A roof is needed over the rotating laser head of a cleaning robot, to keep furniture off it without blocking its view. Heights count from the robot's top panel: the head has a radius of 30 mm and ends at 14 mm, its larger eye spans 1 to 9 mm, and four polycarbonate posts at radius 36 mm, 35 degrees to either side of straight right and straight left, end at 17.4 mm, where they are 4.3 mm thick. Roof and posts together slide 2 mm rearward past the head when furniture pushes with up to 90 N; on top goes a decorative aluminium disc, 77.4 mm across and 0.61 mm thick, nothing may rise above 25 mm, and the yearly need is 200,000.

The posts are polycarbonate, so I mould the roof in the same material and weld it to them. Each post enters a socket 4.5 mm in bore and 2 mm deep, which locates the roof before welding.

The sockets are 6.8 mm across at radius 36 mm, so the roof needs a radius of 40 mm to cover them. Its skirt is 1.6 mm thick and comes down to 10 mm, which leaves 1 mm over the scanner's larger eye. The roof's underside rests on the posts at 17.4 mm and so clears the head by 3.4 mm, and the sockets, which hang 2 mm lower, still pass 1.4 mm above it.

The top is 2 mm thick under a shallow recess 77.6 mm across. The aluminium disc is glued in there and stands 0.1 mm proud of the rim, at 20 mm. With 1 degree of draft, the cup leaves a plain two-part mould that parts at its lower edge.

The part in build123d (millimetres):

```python
"""Turret guard, about the turret's axis. z counts up from the floor; the robot's top panel lies at z = 81."""

import math
from build123d import *

DRAFT, CASE_DRAFT = 0.5, 1  # degrees, on every moulded wall over 3 high, and on small cases
TURRET_R = 40
TURRET_TOP = 101
TURRET_SLOT = 91
TURRET_POST_R, TURRET_POSTS = 36, (35, 145, 215, 325)
CAP_SHEET, CAP_R = 0.61, 38.7


def polar(r, angle, at=(0, 0)):
    return at[0] + r * math.cos(math.radians(angle)), at[1] + r * math.sin(math.radians(angle))


def disc(r, *places):
    with BuildSketch() as sketch:
        with Locations(*(places or [(0, 0)])):
            Circle(r)
    return sketch.sketch


def drafted(sketch, z0, z1, draft=DRAFT, on=Plane.XY):
    """The sketch as it is at z0, carried to z1 and narrowing by the draft on its way."""
    solids = []
    for face in sketch.faces():
        solid = Solid.extrude(face.moved(Pos(0, 0, z0)), (0, 0, z1 - z0))
        if draft and abs(z1 - z0) > 3:
            solid = solid.draft([wall for wall in solid.faces() if abs(wall.normal_at().Z) < 0.01], Plane((0, 0, z0), z_dir=(0, 0, z1 - z0)), draft)
        solids.append(on.location * solid if isinstance(on, Plane) else on * solid)
    return solids[0] if len(solids) == 1 else Compound(solids)


def each(sketches, *sizes):
    return [solid for sketch in (sketches if isinstance(sketches, list) else [sketches]) for solid in drafted(sketch, *sizes).solids()]


def pad(sketches, z0, z1, draft=DRAFT, on=Plane.XY):
    add(each(sketches, z0, z1, draft, on))


def pocket(sketches, z0, z1, draft=DRAFT, on=Plane.XY):
    """Cuts from the mouth at z0 to the bottom at z1."""
    add(each(sketches, z0, z1, draft, on), mode=Mode.SUBTRACT)


def turret_posts(y=0):
    return [polar(TURRET_POST_R, angle, (0, y)) for angle in TURRET_POSTS]


with BuildPart() as guard:
    pad(disc(TURRET_R), TURRET_SLOT, TURRET_TOP - 0.1, CASE_DRAFT)
    pocket(disc(TURRET_R - 1.6), TURRET_SLOT, TURRET_TOP - 2.6, CASE_DRAFT)
    pocket(disc(CAP_R + 0.1), TURRET_TOP, TURRET_TOP - CAP_SHEET)
    pad(disc(3.4, *turret_posts()) - disc(2.25, *turret_posts()), TURRET_TOP - 2.6, TURRET_TOP - 4.6)

result = guard.part
```
